On the right end wall of our tap-off box are a key-operated latch and two unused 50.3 mm cable holes. One cover has to close the holes and shield the latch, and still let a double-bit key in. It must not come off from outside.

Datum: the latch's axis, at the wall's outer face. The holes are centred 64 mm above and below it. The latch's head is 28 mm across and 5 mm high and carries a 2 mm foam ring. A 5 mm foam frame lies on the wall, 220 x 78 mm inside and 240 x 98 mm outside, long side upright. The wall has four 4.5 mm holes, 92 mm above and below the axis and 22 mm to the front and rear, reached from inside. The shut door's skirt ends 54.9 mm in front of the axis, so stay behind that.

The only loads are the squeezed foam and knocks. IP54, indoors, 500 a year.

Flange, hump, key well and screw bosses come out of one mould, in flame-retardant glass-filled PA6. The 240 x 100 mm flange covers the foam frame and stays 4.9 mm behind the door's skirt.

Four bosses reach down to the wall and hold the flange 3.6 mm off it. That squeezes the 5 mm foam by 28%, however hard the screws are driven. The bosses are blind and cored 3.5 mm for 4.2 x 13 tapping screws from inside, so nothing can be undone from outside. Through the 1.5 mm wall a screw goes 11.5 mm into a 13.5 mm core, and this depth with a 2.5 mm skin gives the cover its 16 mm height.

The key well is a tube with a 21 mm bore. It ends 1.4 mm above the latch's head and presses the 2 mm foam ring by 30%, so water in the well stays out of the cover.

Walls are about 2.5 mm throughout, the hump's sides slope at 45°, and bosses and well are drafted 0.6°.

The part in CadQuery (millimetres):

```python
"""End cover."""

from math import radians, tan
import cadquery as cq

FOAM_GAP = 3.6
THIN_GAP = 1.4
DRAFT = 0.6
SKIN = 2.5
BOSS = 8.8
PILOT = 3.5
PM = (-1, 1)
COVER_H, HUMP_H, COVER_T = 240, 220, 16
COVER_W = 100
HUMP_W = 78
COVER_SCREWS = [(92 * i, 22 * j) for i in PM for j in PM]
LATCH_HEAD = 5
WELL_Z = LATCH_HEAD + THIN_GAP


def bosses(d, z, places=((0, 0),)):
    """Round bosses from z[0] to z[1], drafted that way."""
    height = abs(z[1] - z[0])
    boss = cq.Solid.makeCone(
        d / 2,
        d / 2 - height * tan(radians(DRAFT)),
        height,
        cq.Vector(0, 0, z[0]),
        cq.Vector(0, 0, z[1] - z[0]),
    )
    return cq.Workplane("XY").pushPoints(places).eachpoint(lambda loc: boss.moved(loc))


flange, under = FOAM_GAP + SKIN, COVER_T - SKIN

outline = cq.Sketch().rect(COVER_H, COVER_W).vertices().fillet(4).reset()
hump = (
    cq.Workplane("XY", origin=(0, 0, flange))
    .rect(HUMP_H, HUMP_W)
    .extrude(COVER_T - flange, taper=45)
)
pocket = (
    cq.Workplane("XY", origin=(0, 0, FOAM_GAP))
    .rect(HUMP_H - 2, HUMP_W - 2)
    .extrude(under - FOAM_GAP, taper=45)
)

result = (
    cq.Workplane("XY", origin=(0, 0, FOAM_GAP))
    .placeSketch(outline)
    .extrude(flange - FOAM_GAP, taper=1)
    .union(hump)
    .cut(pocket)
    .union(bosses(BOSS, (under, 0), COVER_SCREWS))
    .cut(bosses(PILOT, (0, under), COVER_SCREWS))
    .union(bosses(26, (under, WELL_Z)))  # key well
    .cut(bosses(21, (COVER_T, WELL_Z)))
)
```
